Four screws clamp the body of a servo motor together, each through 8.5 mm of cast aluminium and a 95 mm aluminium housing with a 3.6 mm hole, into an M3 thread in a cast aluminium flange, tapped 7.5 mm deep. The head sits in a pocket of 3 mm radius and 3.5 mm depth, under a cover, and is reached only from its end. Together they must carry 2.85 N m through the joints by friction at 27 mm radius or more, and 29 N m of bending, which would tip a joint over its edge 30 mm from the axis, from 20 to 100 °C; 32,000 are needed a year.

Friction asks little: 2.85 / (0.15 × 0.027 × 4) = 176 N a screw. So does bending: 29 / 0.03 / 4 = 242 N. Heat asks more. Aluminium grows by about 11.5 millionths a degree more than steel, so 80 degrees add 190 MPa to the shank, or 1.3 kN. Tightened to 1.5 kN cold, the screw carries 2.8 kN hot, and 2,800 / 5.03 mm² = 560 MPa in the thread. That needs class 8.8, with a yield of 640 MPa.

The length is 110 mm: 103.5 mm of grip and 6.5 mm in the flange, a little over two diameters in soft metal. Only the last 18 mm are threaded.

The head is 5.5 mm wide and 3 mm high, with a 2.5 mm hexagon socket, and stays inside its pocket. I head the screw cold from 23MnB4 wire, roll the thread and harden it; turning would waste most of a 5.5 mm bar.

CAD program (CadQuery, mm):

```python
"""Tie screw."""

import math

import cadquery as cq

TIE_L = 110
HEADS = {2.5: (4.5, 2), 3: (5.5, 2.5), 4: (7, 3)}  # ISO 4762: head, key

d = 3
length = TIE_L

head, key = HEADS[d]
screw = (
    cq.Workplane("XZ")
    .polyline(
        [
            (0, -length),
            (0.38 * d, -length),
            (d / 2, 0.12 * d - length),
            (d / 2, 0),
            (head / 2, 0),
            (head / 2, 0.9 * d),
            (head / 2 - 0.09 * d, d),
            (0, d),
        ]
    )
    .close()
    .revolve(360, (0, 0, 0), (0, 1, 0))
)
socket = (
    cq.Workplane("XY")
    .workplane(offset=d)
    .polygon(6, key / math.cos(math.pi / 6))
    .extrude(-0.55 * d)
)

result = screw.cut(socket)
```
